We need an adapter between a robot's tool flange and the bar that carries two grippers. Datum: the flange's front face, on its axis.

The flange is 99.96 mm across, with six M8 threads on an 80 mm circle, the first on the x axis. An 8 mm pin stands 12 mm out of it, 40 mm up the y axis. The bar's foot is 112 mm along x and 50 mm along y. Its four long M8 screws come down at (±28, ±14) and need 14 mm of thread. Two 6 mm pins at (-44, 17) and (44, -17) locate it, each 8 mm deep. A hose connector with a neck of 35.8 mm passes through the middle.

Hand and load weigh 35 kg and bend the joint with about 65 N m. The roll torque peaks at 150 N m. Every kilogram here comes off the payload. Coolant splashes all over it. 60 a year.

Mass counts against the payload, so this is aluminium 6061-T6. It is a disc, turned, drilled and anodised against the coolant.

A rim 3 mm deep with a 100 mm bore fits over the flange and centres the plate, which brings the outside to 108 mm. The body is 26 mm thick. The flange's screws have 15 mm under their heads and are sunk 11 mm, because two of the six lie under the bar. The bar's threads are 16.5 mm deep, and their drilled holes still end about 6 mm above the flange.

The connector passes through a 36 mm bore. The hole for the flange's pin is 8.2 mm. It shows which way round the plate goes but leaves 0.1 mm each way at 40 mm radius. After the hand has been off, the robot's positions must be checked again.

The part in CadQuery (millimetres):

```python
"""Tool plate."""

import math
import cadquery as cq

PITCH = 1.25
CLEARANCE = 9
COUNTERBORE = 15
LEAD_IN = 0.5
DRILL_POINT = 140
DOWEL = (6, 16)
TOOL_FACE = 100
TOOL_PLATE_THICK = 26
BAR_BOLTS = [(-28, -14), (-28, 14), (28, -14), (28, 14)]
BAR_DOWELS = [(-44, 17), (44, -17)]
DISTRIBUTOR_NECK = 36


def cutter(size, depth, drill, deep):
    """What a tapped or reamed hole takes away, with its mouth at the origin and its way along +z."""
    tip = deep + drill / 2 / math.tan(math.radians(DRILL_POINT / 2))
    return (
        cq.Workplane("XZ")
        .polyline([(0, 0), (size / 2, 0), (size / 2, -depth), (drill / 2, -depth), (drill / 2, -deep), (0, -tip)])
        .close()
        .revolve(360, (0, 0, 0), (0, 1, 0))
        .val()
    )


def holes(tool, places):
    return (
        cq.Workplane("XY", origin=(0, 0, TOOL_PLATE_THICK))
        .pushPoints(places)
        .eachpoint(lambda loc: tool.moved(loc))
    )


# (radius, z) around the section, with a lead-in on each edge that stands out
rim, face, neck = 108 / 2, TOOL_FACE / 2, DISTRIBUTOR_NECK / 2
section = [
    (rim - LEAD_IN, -3),
    (rim, -3 + LEAD_IN),
    (rim, TOOL_PLATE_THICK - LEAD_IN),
    (rim - LEAD_IN, TOOL_PLATE_THICK),
    (neck + LEAD_IN, TOOL_PLATE_THICK),
    (neck, TOOL_PLATE_THICK - LEAD_IN),
    (neck, LEAD_IN),
    (neck + LEAD_IN, 0),
    (face, 0),
    (face, -3 + LEAD_IN),
    (face + LEAD_IN, -3),
]
plate = cq.Workplane("XZ").polyline(section).close().revolve(360, (0, 0, 0), (0, 1, 0))

# Tool screws and pin
plate = (
    plate.faces(">Z").workplane(origin=(0, 0, 0))
    .polarArray(40, 0, 360, 6)
    .cboreHole(CLEARANCE, COUNTERBORE, TOOL_PLATE_THICK - 15)
    .faces(">Z").workplane(origin=(0, 0, 0))
    .pushPoints([(0, 40)])
    .hole(8.2)
)

# Tapped holes for the bar screws, and its dowel holes
tap_depth = 90 - 76 + 2 * PITCH
ream_depth = DOWEL[1] / 2 + 1
plate = plate.cut(holes(cutter(8, tap_depth, 6.8, tap_depth + 2 * PITCH), BAR_BOLTS))
plate = plate.cut(holes(cutter(DOWEL[0], ream_depth, DOWEL[0] - 0.2, ream_depth + 1), BAR_DOWELS))

result = plate
```
